Two of these hinged arms lock a drive into its carrier without tools. Take the hinge axis as zero, "in" towards the drive and "along" towards the arm's free end.

The hinge turns in 2.2 mm wide grooves in two plastic plates, 1.2 thick and 4.8 apart. The drive's side is 4.55 in, with a 2.5 mm hole 32 along. Between them stands a steel wall, from 1.7 to 2.3 in, with a slot 2.6 high from 27.6 to 34.3 along. The carrier's outside is 4.6 out.

Swing the arm open by 60 degrees with a fingertip. Shut, it has to stay shut by itself and keep the drive on fixed pins that enter holes in its far side, even with the carrier upside down (drive weight 1.5 N). Plugging the drive in puts about 11 N along the arm at its hole.

The second arm faces the opposite way, and we want one part for both. That makes 80,000 a year.

An arm that hinges, pegs and clicks in one piece calls for a tough plastic, so it is moulded in flame-rated PA6. It is the same above and below its middle plane, and turned over it serves the other end.

A 2 mm pin, 6.8 mm long, turns in the plates. The peg starts at 2.3 mm and tapers 9 degrees over 1.8 mm, so it finds the 2.5 mm hole as it swings in. Under 11 N its root sees roughly 8 MPa. Around it a shoulder, 2.4 mm high to pass the slot, bears on the drive and keeps it on the far pins.

Beyond the shoulder, 34.3 to 35.5 along, a finger 1.2 mm thick hooks 0.5 mm behind the steel wall, with its barb turned towards the free end. The shoulder stops at 33.3, so that the finger has 1 mm to bend into. The arm's swing adds 0.06 mm to the bend, so its strain is 1.5 x 1.2 x 0.56 / 5.85² = 2.9%, which is high for frequent use and needs a life test. The steel wall's designer is asked to lengthen the slot from 34.3 to 35.5 along; without that the finger can't enter and the arm won't shut. The bar runs 6.5 mm past the peg as a fingertip grip, and its last 3 mm are free to hook under.

The finger stands beyond the peg for the bar's sake. On the hinge's side it would leave room for a bar only 1.3 mm thick beside it. On the arm that plugging in pushes towards its hinge, the 11 N would act 9.3 mm to the side of that bar's middle: 11 x 9.3 / (4.4 x 1.3² / 6) = 83 MPa, while moist PA6 yields at about 45. So the shoulder starts at 27.7, where it pushes on the slot's end, and the bar thickens from the hub to 4 mm at the shoulder.

On the other arm the load pulls away from the hinge, and the bar carries it: 11 x 7.95 / (4.4 x 4² / 6) = 7.5 MPa, or about 8 with the pull itself. This pull also tries to swing the arm open, with 11 x 5.45 / 35.5 = 1.7 N at the finger. At 1000 MPa for moist PA6 the finger takes 1000 x 2.4 x 1.2³ x 0.56 / (4 x 5.85³) = 2.9 N to bend, so its barb, which rises 0.5 over 0.35 mm, holds 2.9 x 0.5 / 0.35 = 4.1 N even without friction.

CAD program (CadQuery, mm):

```python
"""Peg arm. Swings about z; the drive lies towards -x and the free end towards -y. Its peg enters the drive, its shoulder keeps the drive on the far pins, and its finger clicks behind the steel wall.

TRAY_X, PAN_WALL, ARM_X and DRIVE_X count from the far side of the carrier's bay; ARM_X is the hinge axis."""

from math import radians, tan
import cadquery as cq

T = 1
PLAY = 0.2
BAY = 81.4
TRAY_X = (0.3, BAY - T - 0.3)
PLATE = 1.2
PIN_D = 2
PAN_T = 0.6
PAN_WALL = 73.8
ARM_X = 75.5
ARM_L = 32
ARM_H = 4.4
ARM_HUB = 1.5
ARM_GRIP = 6.5
PEG_SLOT, PEG_SEAT, CLICK, CLICK_T = (-3.5, 4.4), 2.4, 0.5, 1.2  # slot in the steel wall, lengthened as asked, from the peg's middle towards the hinge; the arm's shoulder, barb and finger
CLICK_ROOM, ARM_T = 1, 4  # gap into which the finger bends; the bar's thickness at the shoulder
DRIVE_X = (1.1, 70.95)
LEFT = (-1, 0, 0)


def peg(place, way, d, length, taper):
    """A round boss that narrows from its place."""
    return cq.Workplane(obj=cq.Solid.makeCone(d / 2, d / 2 - length * tan(radians(taper)), length, cq.Vector(*place), cq.Vector(*way)))


outer, drive, wall = TRAY_X[1] - PLAY / 2 - ARM_X, DRIVE_X[1] - ARM_X, PAN_WALL - PAN_T - ARM_X
skin, tip, (near, far) = outer - 1.3, -ARM_L - ARM_GRIP, (PEG_SLOT[1] - PLAY / 2 - ARM_L, PEG_SLOT[0] - ARM_L)
inner, end = outer - ARM_T, far + CLICK_T + CLICK_ROOM  # the thick bar's inside, and where it and the shoulder stop

# bar, whose end stands free as a grip
hub = cq.Workplane("XY").circle(ARM_HUB).extrude(ARM_H / 2, both=True)
bar = (
    cq.Workplane("XY")
    .polyline([(-0.8, 0), (inner, -20), (inner, end), (skin, end), (skin, tip), (outer, tip), (outer, -20), (ARM_HUB, 0)])
    .close()
    .extrude(ARM_H / 2, both=True)
)
shoulder = (
    cq.Workplane("XY")
    .polyline([(inner, end), (inner, near), (drive, near), (drive, end)])
    .close()
    .extrude(PEG_SEAT / 2, both=True)
)
finger = (
    cq.Workplane("XY")
    .polyline([(skin, far + CLICK_T), (skin, far), (wall, far), (wall - 0.35, far - CLICK), (wall - 1.6, far + 0.5), (wall - 1.6, far + CLICK_T)])
    .close()
    .extrude(PEG_SEAT / 2, both=True)
)
pin = cq.Workplane("XY").circle(PIN_D / 2).extrude(ARM_H / 2 + PLATE, both=True)

result = (
    hub.union(bar)
    .union(shoulder)
    .union(finger)
    .union(peg((drive, -ARM_L, 0), LEFT, 2.3, 1.8, 9))
    .union(pin)
)
```
